We need a carrier for the welding-cable socket at the left of a bench machine. It mounts on an insulating block, 31 mm wide and 92 mm high, whose outer face has two M5 threads, one 31 mm above the other. Take the point midway between them as datum.

The socket faces the front of the machine. Its axis lies level with the datum and 53.5 mm out from the block's face, and its flange seats 17 mm behind the datum. It has a 24.8 mm threaded neck, a 36 mm flange in front and a nut 30 mm across flats behind. A cover 65 mm wide and 50 mm high, centred on the socket, will be joined to the rear and needs a full face to close its front.

Allow for 100 N by hand on the plug. Workshop air, with spatter. Yearly need: 300.

Two faces at right angles, one on the block and one for the socket, make this an angle with a single fold. It is laser-cut from 3 mm S235, folded to a 3 mm inside radius and tumbled.

The long leg is 86 mm: 53.5 mm to the socket's axis and 32.5 mm more to the cover's outer edge. Both legs are 50 mm high, so the cover's front is closed over its full height. The short leg runs 33 mm forward, away from the cover, which leaves its two 5.5 mm screw holes open to a key from the side.

A 100 N push at the socket bends the leg near the fold with at most 100 x 53.5 = 5,350 N mm. Over a section of 50 x 3² / 6 = 75 mm³ that is 71 MPa, well under the steel's 235 MPa. The socket's hole is 25 mm.

The part in FreeCAD (millimetres):

```python
"""Socket bracket. Its origin is the outer corner of the bend."""

import FreeCAD as App
import Part
from FreeCAD import Vector
import math

BLOCK_Y = -118
BRACKET_SCREWS = 31
BRACKET_T, BRACKET_H, BRACKET_L, BRACKET_FLANGE, BRACKET_Y = 3, 50, 86, 33, -98
SHROUD_W = 65
SOCKET_HOLE = 25
CLEAR = {3: 3.4, 4: 4.5, 5: 5.5, 6: 6.6, 8: 9, 10: 11}

BRACKET_SOCKET, BRACKET_SCREW_Y = SHROUD_W / 2 - BRACKET_L, BLOCK_Y - BRACKET_Y

t = BRACKET_T
z = -BRACKET_H / 2


def bend(r):
    """The middle of a bend arc; both arcs share the centre (-2t, -2t)."""
    m = -2 * t + r * math.cos(math.pi / 4)
    return Vector(m, m, z)


profile = Part.Wire([
    Part.makePolygon([Vector(-2 * t, 0, z), Vector(-BRACKET_L, 0, z),
                      Vector(-BRACKET_L, -t, z), Vector(-2 * t, -t, z)]),
    Part.Arc(Vector(-2 * t, -t, z), bend(t), Vector(-t, -2 * t, z)).toShape(),
    Part.makePolygon([Vector(-t, -2 * t, z), Vector(-t, -BRACKET_FLANGE, z),
                      Vector(0, -BRACKET_FLANGE, z), Vector(0, -2 * t, z)]),
    Part.Arc(Vector(0, -2 * t, z), bend(2 * t), Vector(-2 * t, 0, z)).toShape(),
])
bracket = Part.Face(profile).extrude(Vector(0, 0, BRACKET_H))

holes = [Part.makeCylinder(SOCKET_HOLE / 2, t + 2, Vector(BRACKET_SOCKET, 1, 0), Vector(0, -1, 0))]
for k in (-1, 1):
    holes.append(Part.makeCylinder(CLEAR[5] / 2, t + 2,
                                   Vector(1, BRACKET_SCREW_Y, k * BRACKET_SCREWS / 2), Vector(-1, 0, 0)))

result = bracket.cut(holes)
Part.show(result)
```
